So that suction cups can be set to the sheet, each one's holder slides along a 40 mm square crossbeam with 4.5 mm corners and is locked by hand. The slider carries an upright stem guide, 25 mm in diameter and 50 mm long, against one flank. Through it comes a pull of up to 865 N, about 38 mm to the side of the beam's centre. Locking is by an M8 star knob from above, whose thread sits on top of the slider. The beams are painted. A machine has eight, so 1600 are needed a year.

At 1600 a year I want a piece that is a saw cut and one hole. Square tube of 50 mm with a 4 mm wall has a 42 mm opening, which clears the beam by 1 mm all round. That is enough for paint on both, and the knob takes up the play. The inside corners, at 4 mm, stay clear of the beam's.

The off-centre pull twists the slider by 865 N x 38 mm, about 33 N m. A closed tube resists that well, so S235 will do. The 42 mm length gives the guide a flank with 8.5 mm to spare on each side for welding. A 9 mm hole in the top wall lets the knob's stud through to press on the beam.

CAD program (CadQuery, mm):

```python
"""Cup slider."""

import cadquery as cq

CLEAR = {4: 4.5, 5: 5.5, 6: 6.6, 8: 9, 10: 11, 12: 13, 16: 16.5, 20: 22}  # holes for screws
SLIDER = (50, 50, 4, 8)
SLIDER_L = 42


def tube(size, length):
    width, height, wall, radius = size
    outer = cq.Workplane("XY").box(length, width, height).edges("|X").fillet(radius)
    inner = (
        cq.Workplane("XY")
        .box(length, width - 2 * wall, height - 2 * wall)
        .edges("|X")
        .fillet(radius - wall)
    )
    return outer.cut(inner)


slider = (
    tube(SLIDER, SLIDER_L)
    .faces(">Z")
    .workplane(origin=(0, 0, SLIDER[1] / 2))
    .hole(CLEAR[8], SLIDER[2])
)

result = slider
```
